A rubber key mat lies 9.05 mm in front of a circuit board and needs something stiff behind it. The same part should keep the long key stems straight.

Datum: panel centre, z = 0 on the board, millimetres forward.

- Mat: rear face z 9.05. Sealing rings press on it up to 2.8 outside each key's edge, with about 20 N a key.
- Keys: Ø14 at x ±14, ±42, ±70, y −54; Ø12 at (±31.5,−17.5), (69.3,38.4), (77.3,24.4), (69.3,10.4).
- Stems: Ø5.6, ending 0.8 above the board at rest, travel 0.8. Contacts below them need Ø10 clear.
- Case bosses: Ø6.2, y −54 at x 0, ±28, ±56, ±84; (±31.5,−31), (43.5,−11.5), (−19.5,−11.5), (58,17). Post Ø2.6 at (69.3,−3.5).

It sits inside, dry, near live parts. Make 5,000 yearly.

One plate with eleven tubular feet does both jobs. PC-ABS V0 is stiff and self-extinguishing, and injection moulding forms plate, feet and guides between two mould halves without slides.

The plate is 2 mm thick and reaches 3.4 mm beyond each key, so it lies under the whole sealing ring. Strips join the pads. The holes for bosses and post have 0.1 mm play all round, which places the part without screws.

Each foot is a tube of 10.8 mm bore, its wall tapering from 1.2 to 0.95 mm, that stands on the board round the contacts. The ring's 20 N passes through the plate into it: over about 36 mm² at its end that is 0.6 MPa. Inside the foot, a guide of 6.2 mm bore and 5 mm total length leaves the stem 0.3 mm a side, so a push on the key's edge cannot tilt it far. Both tubes have 1° of draft.

The part in CadQuery (millimetres):

```python
"""Mat backing, drawn from the panel's centre with z = 0 on its front face, 9.05 mm in front of the board.

INSIDE, KEY_Z, MAT_Z and BOARD_Z are heights from the back of the case's flange; only their differences shape the part.
"""

import cadquery as cq

BEZEL = 8
RIM_HEIGHT = 1.2
WALL = 2.2
FIELD = BEZEL - RIM_HEIGHT
INSIDE = FIELD - WALL
DISPLAY_Y = 24.4
LARGE = 14
SMALL = 12
KEY_PITCH = 28
KEY_ROW = -54
PAGE_X, PAGE_Y = 31.5, -17.5
MENU_X, MENU_STAGGER, MENU_PITCH = 73.3, 4, 14
ROW_KEYS = [(KEY_PITCH * (i - 2.5), KEY_ROW) for i in range(6)]
PAGE_KEYS = [(side * PAGE_X, PAGE_Y) for side in (-1, 1)]
MENU_KEYS = [(MENU_X + dx * MENU_STAGGER, DISPLAY_Y + dy * MENU_PITCH) for dx, dy in ((-1, 1), (1, 0), (-1, -1))]
KEYS = ROW_KEYS + PAGE_KEYS + MENU_KEYS
KEY_SIZES = {LARGE: ROW_KEYS, SMALL: PAGE_KEYS + MENU_KEYS}
COLLAR_T = 0.6
MAT_T = 2
MAT_ARM = 12
WEB_RISE = 1.1
PRELOAD = 0.45
BACKING_OUT = 3.4
BACKING_T, GUIDE_D, GUIDE_L, FOOT_D, TUBE_T, TUBE_DRAFT = 2, 6.2, 5, 10.8, 1.2, 1
KEY_Z = INSIDE - COLLAR_T
MAT_Z = KEY_Z + PRELOAD - WEB_RISE - MAT_T  # the sealing rings sink the webs' roots and take up part of the preload
MAT_ARMS = PAGE_KEYS + MENU_KEYS[-1:]
POST_D, POST_AT = 2.6, (MENU_X - MENU_STAGGER, -3.5)
BOARD_Z = -7.7
ROW_SCREWS = [(i * KEY_PITCH, KEY_ROW) for i in range(-3, 4)]  # screws near every key keep the mat squeezed
PAGE_SCREWS = [(x + dx, y + dy) for dx, dy in ((0, -13.5), (12, 6)) for x, y in PAGE_KEYS]
MENU_SCREWS = [(83, 42), (83, 7), (58, 17)]
TOP_SCREWS = [(x, 54.8) for x in (-84, -60, -9, 29, 84)]  # hold the upper headers against unplugging
BOARD_SCREWS = ROW_SCREWS + PAGE_SCREWS + MENU_SCREWS + TOP_SCREWS
BOSS_D = 6.2


def keypad_outline(grow, play):
    """A pad round each key and strips that link them, with holes for the bosses and the post."""
    outline = cq.Sketch()
    for d, places in KEY_SIZES.items():
        outline = outline.push(places).circle(d / 2 + grow).reset()
    outline = outline.push([(0, KEY_ROW)]).rect(5 * KEY_PITCH, MAT_ARM).reset()
    for x, y in MAT_ARMS:
        outline = outline.push([(x, (y + KEY_ROW) / 2)]).rect(MAT_ARM, y - KEY_ROW).reset()
    return (
        outline.push([POST_AT]).circle(POST_D / 2 + play, mode="s").reset()
        .push(BOARD_SCREWS).circle(BOSS_D / 2 + play, mode="s").reset()
        .clean()
    )


outline = keypad_outline(BACKING_OUT, 0.1)
backing = cq.Workplane("XY").placeSketch(outline).extrude(-BACKING_T)
for bore, top, length in ((FOOT_D, -BACKING_T, MAT_Z - BOARD_Z), (GUIDE_D, 0, GUIDE_L)):  # feet on the board, guides for the stems
    tubes = (
        cq.Workplane("XY", origin=(0, 0, -BACKING_T))
        .pushPoints(KEYS)
        .circle(bore / 2 + TUBE_T)
        .extrude(BACKING_T - length, taper=TUBE_DRAFT)
    )
    bores = (
        cq.Workplane("XY", origin=(0, 0, top))
        .pushPoints(KEYS)
        .circle(bore / 2)
        .extrude(-length, taper=-TUBE_DRAFT)
    )
    backing = backing.union(tubes).cut(bores)

result = backing
```
